Both ends of an aluminium ballast canister need closing. The tube is 57 mm outside, 51 mm inside and 212 mm long. With both caps fitted it should be no longer than 220 mm, and at least 350 cm³ must stay free inside.

The canister holds up to 1 kg of steel shot, filled and sealed for good at our works. It hangs outside a training aeroplane and sees 4 g, so one cap may take 40 N outward. Exhaust oil, dust and engine vibration reach it all the time. Students handle it, so no sharp edges please. 200 a year, two for each canister.

The cap is a plug with a thin rim, turned from 6061-T6 bar. At 200 a year a lathe needs no special tooling, and turning gives the close fit that a glued joint wants.

The spigot is 50.9 mm across for the 51 mm bore, which leaves an even film of glue, and 12 mm long. Its bond area is about 1,840 mm², so 40 N makes only 0.02 MPa. A 0.5 mm chamfer leads it in. The rim is 57 mm across and 1 mm thick. It stops the cap at the right depth, covers the tube's end and lies flush with its outside. The canister comes to 214 mm, with 384 cm³ inside.

The outer face has a recess 4 mm deep with sloping sides, which takes out about 19 g. The floor behind it is 9 mm thick. The spigot is turned first and the recess second; tumbling then takes off the sharp edges.

The part in FreeCAD (millimetres):

```python
"""Canister cap."""

import FreeCAD as App
import Part
from FreeCAD import Vector

GLUE = 0.1  # play of the spigot in the tube's bore, on the diameter
CAN_D = 57
CAN_WALL = 3
CAN_CAP = 12
CAN_RIM = 1
CAN_BORE = CAN_D / 2 - CAN_WALL - GLUE / 2
CAP_OUTLINE = [(0, -CAN_CAP), (CAN_BORE - 0.5, -CAN_CAP), (CAN_BORE, 0.5 - CAN_CAP), (CAN_BORE, 0), (CAN_D / 2, 0), (CAN_D / 2, CAN_RIM), (CAN_BORE - 1, CAN_RIM), (CAN_BORE - 3, -3), (0, -3)]

corners = [Vector(x, 0, z) for x, z in CAP_OUTLINE]
profile = Part.Face(Part.makePolygon(corners + corners[:1]))
piece = profile.revolve(Vector(0, 0, 0), Vector(0, 0, 1), 360)

result = piece
Part.show(result)
```
